The thumb of a prosthetic hand needs a soft end that grips what it pinches.

Datum: the thumb's outer joint axis, X toward the tip.
- The hard link ends at X = 25 in an oval, 16.4 mm wide and 16.6 deep, its centre 1.8 mm toward the palm. The tip must continue it without a step.
- From there a peg, 11.2 wide and 11.8 deep at its root, tapers forward for 21.5 mm and leans about 6 degrees toward the palm.
- The peg has two square-backed ribs, 1.1 mm high, at 4 and 11 mm from its root.
- Reach no further than X = 58.
- Pinch force about 15 N, on hard, smooth or small objects.
- It must not slip off in use, yet be replaceable when worn.
- Skin oil, soap and water. 200 a year.

Grip on small, smooth things asks for a soft skin that gives way. I press the tip in silicone of Shore A 40, which stands soap and skin oil and stretches over the peg.

The outside carries on from the link's oval and ends in a rounded dome at X = 52, with a slight curve toward the palm. It stays about 16 mm wide up to the dome, which takes the last 14 mm.

The inside is the peg's own shape, ribs included. The silicone closes behind their square backs and holds against a pull, but can be peeled off when worn. The wall is about 2.5 mm at the root and thins over the ribs. In front of the peg there are 5.5 mm of solid silicone, where the thumb meets an object end on.

The undercuts behind the ribs are shallow enough for the soft part to stretch off the mould's core.

The part in CadQuery (millimetres):

```python
"""Thumb tip."""

import math
import cadquery as cq

HEEL = 8.6  # the heels on the back meet when the joint is straight
END_LINKS = {
    "standard": [(-8, 7.9, HEEL), (3, 7.9, 8.9), (14, 8.1, 8.6), (23, 8.2, 8.6), (49.5, 7.8, 7.9)],
    "short": [(-7.6, 7, HEEL), (3, 7, HEEL), (13.5, 6.8, 7.4), (20, 6.7, 6.9), (41.5, 6.5, 6.6)],
    "thumb": [(-8, 7.9, HEEL), (3, 8, 8.9), (25, 8.2, 8.3), (30, 8.2, 8.2), (52, 8, 7.8)],
}
TIP_DROP = {"standard": 15, "short": 10, "thumb": 5}  # the fixed curl of the merged phalanges
TIP_ROUND = 14
TIP_WALL, TIP_PAD, RIB, RIBS = 2.6, 5.5, 1.1, ((4, 1), (11, 0.95))  # silicone over its peg; each rib's place and share of the peg's size


def section(x, y0, y1, z0, z1, n, mid):
    """The outline across X at x: y0 to y1 wide at height mid, z0 to z1 high. n: 2 is an ellipse, 6 nearly square."""
    y, half, edges = (y0 + y1) / 2, (y1 - y0) / 2, []
    for high in (z1 - mid, z0 - mid):
        turns = [k * math.pi / 200 for k in range(201)]
        fine = [(y + half * math.copysign(abs(math.cos(t)) ** (2 / n), math.cos(t)), mid + high * max(math.sin(t), 0) ** (2 / n)) for t in turns]
        fine[-1] = (y0, mid)
        run = [0]
        for a, b in zip(fine, fine[1:]):
            run.append(run[-1] + math.dist(a, b))
        between = []
        for k in range(1, 12):
            s = run[-1] * k / 12
            i = max(j for j, r in enumerate(run) if r <= s)
            between.append([a + (b - a) * (s - run[i]) / (run[i + 1] - run[i]) for a, b in zip(fine[i], fine[i + 1])])
        ways = [cq.Vector(0, 0, math.copysign(run[-1] / 12, way * high)) for way in (1, -1)]
        points = [cq.Vector(x, *p) for p in (fine[0], *between, fine[-1])]
        edges.append(cq.Edge.makeSpline(points, tangents=ways, parameters=list(range(13)), scale=False))
    return cq.Wire.assembleEdges(edges)


def rounded(row, depth):
    """Rows that close an end over depth with a dome."""
    x, y0, y1, z0, z1, n, mid = row
    y, rows = (y0 + y1) / 2, []
    for f in (0.12, 0.2, 0.3, 0.4, 0.5, 0.6, 0.7, 0.8, 0.87, 0.93, 0.97, 0.99, 1):
        rows.append((x + depth * (1 - math.sqrt(1 - f * f)), y + (y0 - y) * f, y + (y1 - y) * f, mid + (z0 - mid) * f, mid + (z1 - mid) * f, n, mid))
    return rows


def even(rows, count, step):
    """count rows at even steps, on curves that pass through the given ones and never overshoot them."""
    steps = [step(a, b) for a, b in zip(rows, rows[1:])]
    rates = [[(v - u) / h for u, v in zip(a, b)] for a, b, h in zip(rows, rows[1:], steps)]
    slopes = [rates[0], *([2 * p * q / (p + q) if p * q > 0 else 0 for p, q in zip(a, b)] for a, b in zip(rates, rates[1:])), rates[-1]]
    out = []
    for i in range(count):
        s, k = i * sum(steps) / (count - 1), 0
        while k < len(steps) - 1 and s > steps[k]:
            s, k = s - steps[k], k + 1
        t, h = s / steps[k], steps[k]
        out.append([(1 + 2 * t) * (1 - t) ** 2 * a + t * (1 - t) ** 2 * h * p + t * t * (3 - 2 * t) * b + t * t * (t - 1) * h * q for a, b, p, q in zip(rows[k], rows[k + 1], slopes[k], slopes[k + 1])])
    return out


def sculpt(rows, end, count, sag):
    """A smooth solid along X through rows (x, y0, y1, z0, z1, n, mid). end: depth of the dome that rounds that end. sag curves it toward -Z."""
    rows = rows[:-1] + rounded(rows[-1], -end)[::-1]
    rows = even(rows, count, lambda a, b: math.hypot(b[0] - a[0], max(abs(v - u) for u, v in zip(a[1:5], b[1:5]))))
    return cq.Solid.makeLoft([section(x, y0, y1, z0 - sag(x), z1 - sag(x), n, mid - sag(x)) for x, y0, y1, z0, z1, n, mid in rows])


def end_rows(size):
    return [(x, -half, half, -deep, deep, 2.2, 0) for x, half, deep in END_LINKS[size]]


def curl(size):
    return lambda x: TIP_DROP[size] * (max(x, 0) / END_LINKS[size][-1][0]) ** 1.4


def peg_line(size):
    """Root and direction of the peg that carries the silicone tip."""
    first, last = (cq.Vector(x, 0, -curl(size)(x)) for x in (END_LINKS[size][2][0], END_LINKS[size][-1][0] - 2 * TIP_PAD))
    return first, (last - first).normalized()


def peg(size, back=0):
    """An oval, tapered peg with two square-backed ribs that key the silicone on."""
    x, half, deep = END_LINKS[size][2]
    root, way = peg_line(size)
    length = END_LINKS[size][-1][0] - x - TIP_PAD
    ribs = [step for s, f in RIBS for step in ((s, f, 0), (s + 0.4, f, RIB), (s + 1.4, f, RIB), (s + 4, f - 0.06, 0))]
    steps = [(-back, 1, 0), *ribs, (length - 2, 0.75, 0), (length - 0.6, 0.55, 0), (length, 0.3, 0)]
    ovals = [
        cq.Wire.makeEllipse(
            (deep - TIP_WALL + 0.2) * f + rib,
            (half - TIP_WALL) * f + rib,
            root + way * (s / way.x),
            cq.Vector(1, 0, 0),
            cq.Vector(0, 0, 1),
        )
        for s, f, rib in steps
    ]
    return cq.Solid.makeLoft(ovals, True)


def tip_skin(size):
    return sculpt(end_rows(size)[2:], end=TIP_ROUND, count=26, sag=curl(size))


size = "thumb"

result = cq.Workplane(obj=tip_skin(size)).cut(cq.Workplane(obj=peg(size, 1)))
```
